Job: stop a strapped-down battery from sliding on a drone's smooth deck, and keep it off the screw heads.

Coordinates start at the deck's centre, with x toward the tail.

- The 70 g battery lies across the deck, centred at x = 7.9. It presses or pulls with up to 2.8 N.
- A strap passes through the deck at x = -9.6 and 25.4, in windows 3.3 mm long.
- Button heads 1.2 mm high stand at (-2, ±24.5), under the battery's ends.
- Two countersunk M2 screws at (13.25, ±13.25) lie flush with the deck. They are fitted before the pad, which may cover them.
- The deck has an opening of 14.5 x 9.6 mm centred at (7.9, 0), and lengthwise strap slots 12 and 16.5 mm to each side, which end at x = 5.5 and 8.5.
- Make 5,000 a year, with no loose fasteners.

Grip and a small, even height are all that is asked, so a piece of self-adhesive EPDM sheet is enough. It is cut on a steel-rule die.

At 2 mm thick, it carries the battery 0.8 mm above the 1.2 mm screw heads. It reaches from x = -3.3 to 20.2, between the two strap windows, and so lies under the middle of the battery.

The pad is widest at the rear, 37 mm, behind the strap slots. Toward the front it steps in to 22.4 mm beside the strap slots, which stay open but for less than a millimetre at their edges. A window of 14.5 x 13.8 mm goes round the deck's own opening, where rubber would have nothing to stick to. Rounded corners are less likely to peel.

The model, in CadQuery:

```python
"""Battery pad."""

import cadquery as cq

BATTERY_X = 7.9
BATTERY_PAD_T, BATTERY_PAD_WINDOW = 2, (14.5, 13.8, 2)  # it stands 0.8 above the frame screws' heads
BATTERY_PAD_HALF = [(-3.3, 11.2, 1.8), (5.4, 11.2, 1), (5.4, 16, 1.5), (8.8, 16, 1), (8.8, 18.5, 1.2), (20.2, 18.5, 1.8)]


def flipped(corners):
    return [(x, -y, r) for x, y, r in reversed(corners)]


def symmetric(half, thickness):
    """A plate on the XY plane from half of its corners (x, y, radius)."""
    corners = half + flipped(half)
    plate = cq.Workplane("XY").polyline([c[:2] for c in corners]).close().extrude(thickness)
    for x, y, r in corners:
        corner = cq.selectors.BoxSelector((x - 0.1, y - 0.1, -1), (x + 0.1, y + 0.1, thickness + 1))
        plate = plate.edges("|Z").edges(corner).fillet(r)
    return plate


length, width, radius = BATTERY_PAD_WINDOW
window = (
    cq.Workplane("XY", origin=(BATTERY_X, 0, 0))
    .rect(length, width)
    .extrude(BATTERY_PAD_T)
    .edges("|Z")
    .fillet(radius)
)

result = symmetric(BATTERY_PAD_HALF, BATTERY_PAD_T).cut(window)
```
